A robot's last axis is driven round a corner by two small mitre gears. Each gear sits on a short shaft like this one, with a pulley or a reducer's input hub at the other end.

Positions run inward from the face against which that hub is clamped.
- Hub: outside the face, 8 mm bore, 9 mm long, 2 × 6 mm key, held by an M3 end screw. It needs a 12 mm shoulder.
- Lip seal for a 12 mm shaft: 0 to 3 mm.
- Two ball bearings, 8 × 16 × 5 mm: 4.5 to 9.5 and 24 to 29 mm, with a loose spacer between. Inner rings tight.
- Gear: 6 mm bore from 29 mm, fixed by a 2 mm cross pin at 33.5 mm.
- Peak torque 0.48 N m, up to 6,000 rpm, in grease.
- 800 a year.

All the neighbours are round and in line, so the shaft is turned, in C45, which can be hardened locally. It is 47 mm long.

Diameters fall from the middle outward, so every part slides on from an end. A collar of 12 mm carries the seal and is the hub's shoulder; its track should be hardened against the lip. Beside the first bearing it steps down to 10 mm, so it touches only the inner ring. The bearing seat is ground to 8.004 mm for a light press, and the gear's end is just under 6 mm.

At 0.48 N m the 6 mm end sees 16T/πd³ = 11 MPa, so even with the cross hole it is lightly loaded. The key carries 0.48/0.004 = 120 N.

The shaft's end stops 0.5 mm short of the hub's, so the M3 screw clamps the hub and not the shaft. The keyway is 1.2 mm deep.

CAD program (build123d, mm):

```python
"""Mitre shaft. The face against which the hub is clamped lies at z = 3; inward, toward the gear, is down."""

import math
from collections import namedtuple
from build123d import *

FIT = 0.04
LEAD = 0.5
JOURNAL_FIT = 0.004
PITCH = {3: 0.5, 4: 0.7, 5: 0.8, 6: 1, 8: 1.25, 10: 1}  # M10 is a fine thread
FOOT = 200
FOREARM_FACE = 44
Hub = namedtuple("Hub", "start shoulder length key screw")
HUB = {8: Hub(3, 12, 9, (2, 6), (3, 8)), 14: Hub(5, 18, 13.5, (5, 10), (5, 10))}
HUB_DRAW, KEY_SUNK = 0.5, 0.6  # the shaft ends short of the hub; the share of a key that lies in the shaft
INPUT_BEARING = (8, 16, 5)
INPUT_HUB = HUB[INPUT_BEARING[0]]
MITRE_SEAL = (INPUT_HUB.shoulder, INPUT_BEARING[1], 3)
HOUSING_T = 3
BEARING_LIP = 1.5
MITRE_BACK = 18
MITRE_BORE = 6
MITRE_PIN_AT = 13.5
MITRE_PIN = (2, 12)
GLAND_W = 1.5
CENTRE = [(0, 0)]


def polar(r, degrees):
    return r * math.cos(math.radians(degrees)), r * math.sin(math.radians(degrees))


def outline(rounds, inset=0):
    """The face that tangents and arcs enclose round circles (x, y, r), anticlockwise; a negative r is a hollow."""
    rounds = [(x, y, r - inset) for x, y, r in rounds]
    pairs = list(zip(rounds, rounds[1:] + rounds[:1]))
    normals = [math.degrees(math.atan2(b[1] - a[1], b[0] - a[0]) - math.acos((a[2] - b[2]) / math.dist(a[:2], b[:2]))) for a, b in pairs]
    on = lambda c, angle: Vector(c[:2]) + Vector(polar(c[2], angle))
    with BuildSketch() as sketch:
        with BuildLine():
            for k, (a, b) in enumerate(pairs):
                come, go = normals[k - 1], normals[k]
                turn = (go - come) % 360 if a[2] > 0 else -((come - go) % 360)
                ThreePointArc(on(a, come), on(a, come + turn / 2), on(a, go))
                Line(on(a, go), on(b, go))
        make_face()
    return sketch.sketch


def panel(length, width, r, at=(0, 0)):
    with BuildSketch() as sketch:
        with Locations(at):
            RectangleRounded(length, width, r) if r else Rectangle(length, width)
    return sketch.sketch


def discs(d, points=CENTRE):
    with BuildSketch() as sketch:
        with Locations(*points):
            Circle(d / 2)
    return sketch.sketch


def obround(a, b, width):
    return outline([(*a, width / 2), (*b, width / 2)])


def arc_slot(r, start, end, width):
    """A slot with round ends along a circle; a whole turn makes a ring."""
    if end - start == 360:
        return discs(2 * r + width) - discs(2 * r - width)
    with BuildSketch() as sketch:
        with BuildLine(mode=Mode.PRIVATE) as middle:
            CenterArc((0, 0), r, start, end - start)
        SlotArc(middle.edge(), width)
    return sketch.sketch


def polygon(points):
    area = sum(a[0] * b[1] - a[1] * b[0] for a, b in zip(points, points[1:] + points[:1]))
    with BuildSketch() as sketch:
        Polygon(*(points if area > 0 else points[::-1]), align=None)
    return sketch.sketch


def pad(plane, sketch, start, end, taper=0, mode=Mode.ADD):
    """Extrudes a sketch from one height over a plane to another, narrowing by the taper."""
    for face in (plane.offset(start) * sketch).faces():
        extrude(face if end > start else -face, abs(end - start), taper=taper, mode=mode)


def pocket(plane, sketch, start, end, taper=0):
    pad(plane, sketch, start, end, taper, Mode.SUBTRACT)


def turn(section, plane=Plane.XY, mode=Mode.ADD):
    """Revolves a section of (radius, height) points about the plane's normal."""
    revolve(plane.location * (Plane.XZ * polygon(section)), Axis(plane.origin, plane.z_dir), mode=mode)


def stepped(outside, inside=(), lead=LEAD):
    """Section of a turned piece. Each list runs start, diameter, height, diameter, ... end; an outer corner gets the lead-in if both its sides are longer than 2.5 times the lead, and else stays sharp."""
    chain = lambda s: [(s[k] / 2, s[k + j]) for k in range(1, len(s), 2) for j in (-1, 1)]
    sharp = chain(outside) + chain(inside or (outside[0], 0, outside[-1]))[::-1]
    section = []
    for a, b, c in zip(sharp[-1:] + sharp, sharp, sharp[1:] + sharp[:1]):
        come, go = Vector(b) - Vector(a), Vector(c) - Vector(b)
        if lead and b[0] and come.cross(go).Z > 0 and min(come.length, go.length) > 2.5 * lead:
            section += [(p.X, p.Y) for p in (Vector(b) - come.normalized() * lead, Vector(b) + go.normalized() * lead)]
        else:
            section.append(b)
    return section


Cut = namedtuple("Cut", "name kind plane points d depth over cored through lead", defaults=(0, 0, False, LEAD))


def machine(cuts):
    """Takes the machined features out of the part that is being built."""
    for cut in cuts:
        top = cut.over + 0.5 * bool(cut.over)
        if cut.kind == "face":
            pocket(cut.plane, panel(*cut.d, 0, cut.points[0]), 0, top)
        elif cut.kind == "groove":
            turn(stepped((-cut.depth, cut.d + GLAND_W, 0), (-cut.depth, cut.d - GLAND_W, 0), 0), cut.plane, Mode.SUBTRACT)
        elif cut.kind == "slot":
            for a, b in cut.points:
                pocket(cut.plane, obround(a, b, cut.d), -cut.depth, top)
        elif cut.kind == "arc":
            pocket(cut.plane, arc_slot(*cut.points[0], cut.d), -cut.depth, top)
        elif cut.kind == "lands":
            pocket(cut.plane, discs(3 * FOOT) - discs(cut.d, cut.points), -cut.depth, top)
        elif cut.kind == "chamfer":
            turn([(0, 0), (cut.d / 2 + cut.lead, 0), (cut.d / 2, -cut.lead), (0, -cut.lead)], cut.plane, Mode.SUBTRACT)
        else:
            r, floor = cut.d / 2, -cut.depth
            section = [(r + cut.lead, top), (r, -cut.lead)] if cut.kind == "bore" and cut.lead else [(r, top)]
            section.append((r, floor))
            core = cut.cored / 2 * (cut.kind == "boss")
            if cut.kind == "tap" and not cut.through:
                r -= PITCH[cut.d] / 2
                section += [(r, floor), (r, floor := floor - 2 * PITCH[cut.d])]
            if cut.kind == "ream" and not cut.through:
                section += [(r - 0.1, floor), (r - 0.1, floor := floor - 1)]
            with BuildPart(mode=Mode.PRIVATE) as tool:
                turn([(core, top), *section, (core, floor)])
            add([tool.part.moved(cut.plane.location * Pos(*point)) for point in cut.points], mode=Mode.SUBTRACT)


def level(z, x=0):
    return Plane((x, 0, z), (1, 0, 0), (0, 0, 1))


MITRE_LIP = HOUSING_T - MITRE_SEAL[2] - BEARING_LIP
JOURNAL, COLLAR = INPUT_BEARING[0] + JOURNAL_FIT, INPUT_HUB.shoulder - FIT / 2


def shaft_end(hub):
    return hub.start + hub.length - HUB_DRAW


def key_middle(hub):
    return (hub.start + shaft_end(hub)) / 2


def keyway(d, key, z):
    """In a shaft of that diameter, on its -y side."""
    width, length = key
    return Cut("keyway", "slot", Plane.XZ.offset(d / 2), [((0, z - (length - width) / 2), (0, z + (length - width) / 2))], width, KEY_SUNK * width)


def shaft_end_cuts(d):
    hub = HUB[d]
    return [keyway(d, hub.key, key_middle(hub)), Cut("end screw", "tap", level(shaft_end(hub)), CENTRE, hub.screw[0], hub.screw[1] + 0.7)]


def mitre_shaft_section():
    back = MITRE_BACK - FOREARM_FACE
    return stepped((back - 9.5, MITRE_BORE - FIT / 2, back + 0.2, JOURNAL, MITRE_LIP, INPUT_BEARING[0] + 2, MITRE_LIP + 0.8, COLLAR, INPUT_HUB.start, INPUT_BEARING[0] - FIT / 2, shaft_end(INPUT_HUB)))


def mitre_shaft_cuts():
    return [*shaft_end_cuts(INPUT_BEARING[0]), Cut("cross pin", "drill", Plane.XZ.offset(MITRE_BORE / 2), [(0, MITRE_PIN_AT - FOREARM_FACE)], MITRE_PIN[0], MITRE_BORE, through=True)]


section = mitre_shaft_section()
cuts = mitre_shaft_cuts()

with BuildPart() as part:
    turn(section)
    machine(cuts)

result = part.part
```
